- Fixing point for a light heat shield that some sites bolt over a hot exhaust silencer.
- The silencer's shell is a steel cylinder of 760 mm outside diameter with a wall of only 3 mm. The boss stands upright on its crown.
- The shield comes with M16 bolts; count on 5 kg at each.
- The shell must not be pierced, as it holds exhaust gas.
- An air gap is wanted between shell and shield.
- Outdoors, hot, painted black with the shell.
- 360 a year.

A plain round boss is enough, cut from 50 mm S235 bar, tapped M16 right through and welded to the shell. Sawing and tapping suit 360 a year, and the mild steel welds to the shell without trouble.

The shell is thin, so the boss is wide: 50 mm gives a long ring of weld that spreads the bolt's pull. Its end stays flat. On a 380 mm radius the gap at the edge is 25² / 760 = 0.8 mm, which the fillet weld fills, so no saddle has to be milled.

The height of 30 mm is both the air gap and the thread's length, nearly twice the bolt's diameter. The thread ends at the unpierced shell, so the bolt must reach in less than 30 mm.

Left empty, the hole is an open cup: where no shield is fitted, rain would stand in it on the 3 mm shell and rust it. Each hole is therefore closed before delivery with an M16 bolt 20 mm long, set in high-temperature paste on its thread and under its head. It ends 10 mm above the shell, so its head seats; the shield's bolt later takes its place.

The part in OpenSCAD (millimetres):

```openscad
// Shield boss. An M16 x 20 bolt closes its hole until a shield is fitted.

$fn = 96;

shield_boss = [50, 16, 30];  // outside, thread, height
eps = 0.01;

// A plain ring along z, standing on z = 0.
module ring(d, bore, length) {
    difference() {
        cylinder(d = d, h = length);
        translate([0, 0, -eps])
            cylinder(d = bore, h = length + 2 * eps);
    }
}

ring(shield_boss[0], shield_boss[1], shield_boss[2]);
```
